Please design the bracket that ties a lamp's leg to its spreader. Datum is the lower end of the leg's inner face.

The face is ash, 45 mm wide, with an open channel 25 mm wide down its middle. A sliding leg 24 mm wide runs there, 1 mm below the surface, and must not fall out when its clamp is loose. The wood beside the channel is 10 mm wide and 31 mm deep.

The spreader arm turns on an M4 x 50 screw lying across the leg, 19 mm up and 6 mm off the face. The arm's eye is 24 mm wide and 8.5 mm across, centred on the channel. The arm pulls away from the leg with up to 58 N, at 17.5° to the square, and sometimes pushes. It folds both up and down.

60,000 a year, indoors; both parts are painted.

The pull is small, but it acts off the face and can reverse, so the screw has to be held all round. I fold 1.2 mm DC01 sheet into a knuckle that closes behind the screw. Its bore is 4.5 mm, for free turning after painting.

A window 24.4 mm wide splits the knuckle in two and lets the eye in between. The window stops 7 mm below the plate's upper edge. The bridge left there closes the channel and keeps the sliding leg in.

The plate is 46 mm wide and 40 mm high. Four countersunk 3 x 20 mm wood screws sit 17.5 mm either side of centre, in the middle of the wood, 7 and 32 mm up. With the pivot between the rows, each screw sees about 16 N of pull. Between the rows, 29 N on each 10.8 mm strip gives about 70 MPa, half the sheet's yield.

A progressive die with side slides folds the knuckles round a mandrel.

The part in CadQuery (millimetres):

```python
"""Hinge plate. z = 0 is the leg's lower end, y = 0 the middle of the channel; the leg's inner face lies at x = -24 and looks towards -x."""

import math
import cadquery as cq

LEG_W = 45
LEG_D = 31
LEG_FACE = 7  # x of the leg's outer face
CHANNEL_W = 25
SCREW_HEAD = 6
SCREW_HOLE = 4.4
SHEET, BEND_R = 1.2, 0.8
PLATE_W, PLATE_H, BRIDGE_H, PLATE_SCREWS_UP = 46, 40, 7, (7, 32)
PIVOT_UP, PIVOT_OFF = 19, 6  # spreader pivot, from the leg's end and from its inner face
PIVOT_HOLE = 4.5
KNUCKLE_BEND = 125  # at both roots of a knuckle, which closes behind the pivot screw
ARM_W = 24
WINDOW_W = ARM_W + 0.4  # the eye keeps 0.28 of play after painting
LEG_BACK = LEG_FACE - LEG_D
KNUCKLE_SIN, KNUCKLE_COS, KNUCKLE_RADII = math.sin(math.radians(KNUCKLE_BEND)), math.cos(math.radians(KNUCKLE_BEND)), PIVOT_HOLE / 2 + SHEET + BEND_R
KNUCKLE_FLANK = (PIVOT_OFF - SHEET - BEND_R + KNUCKLE_RADII * KNUCKLE_COS) / KNUCKLE_SIN  # straight between root and loop
KNUCKLE_ROOT = KNUCKLE_RADII * KNUCKLE_SIN + KNUCKLE_FLANK * KNUCKLE_COS  # from its middle to the flat
PLATE_SCREWS = [(k * (LEG_W + CHANNEL_W) / 4, s) for k in (1, -1) for s in PLATE_SCREWS_UP]


def polar(center, radius, angle):
    """The point at an angle on a bend."""
    a = math.radians(angle)
    return center[0] + radius * math.cos(a), center[1] + radius * math.sin(a)


# centres of the bends
pivot = (LEG_BACK - PIVOT_OFF, PIVOT_UP)
low = (LEG_BACK - SHEET - BEND_R, PIVOT_UP - KNUCKLE_ROOT)
high = (LEG_BACK - SHEET - BEND_R, PIVOT_UP + KNUCKLE_ROOT)
root_r, loop_r = BEND_R + SHEET, PIVOT_HOLE / 2

plate = (
    cq.Workplane("XZ")  # flat, with a knuckle folded round the pivot screw
    # face on the leg, and the inside of the loop
    .moveTo(LEG_BACK, 0)
    .lineTo(*polar(low, root_r, 0))
    .threePointArc(polar(low, root_r, KNUCKLE_BEND / 2), polar(low, root_r, KNUCKLE_BEND))
    .lineTo(*polar(pivot, loop_r, KNUCKLE_BEND - 180))
    .threePointArc(polar(pivot, loop_r, 180), polar(pivot, loop_r, 180 - KNUCKLE_BEND))
    .lineTo(*polar(high, root_r, -KNUCKLE_BEND))
    .threePointArc(polar(high, root_r, -KNUCKLE_BEND / 2), polar(high, root_r, 0))
    .lineTo(LEG_BACK, PLATE_H)
    # back down the other face, round the outside of the loop
    .lineTo(LEG_BACK - SHEET, PLATE_H)
    .lineTo(*polar(high, BEND_R, 0))
    .threePointArc(polar(high, BEND_R, -KNUCKLE_BEND / 2), polar(high, BEND_R, -KNUCKLE_BEND))
    .lineTo(*polar(pivot, loop_r + SHEET, 180 - KNUCKLE_BEND))
    .threePointArc(polar(pivot, loop_r + SHEET, 180), polar(pivot, loop_r + SHEET, KNUCKLE_BEND - 180))
    .lineTo(*polar(low, BEND_R, KNUCKLE_BEND))
    .threePointArc(polar(low, BEND_R, KNUCKLE_BEND / 2), polar(low, BEND_R, 0))
    .lineTo(LEG_BACK - SHEET, 0)
    .close()
    .extrude(PLATE_W / 2, both=True)
)

# window for the arm's eye, under the bridge
plate = plate.cut(
    cq.Workplane("XY", origin=(LEG_BACK, 0, 0))
    .box(LEG_D, WINDOW_W, PLATE_H - BRIDGE_H, centered=(True, True, False))
)

# screws, sunk into the face away from the leg
screw_face = cq.Plane(origin=(LEG_BACK - SHEET, 0, 0), xDir=(0, -1, 0), normal=(-1, 0, 0))
plate = (
    plate.copyWorkplane(cq.Workplane(screw_face))
    .pushPoints(PLATE_SCREWS)
    .cskHole(SCREW_HOLE, SCREW_HEAD, 90)
)

result = plate
```
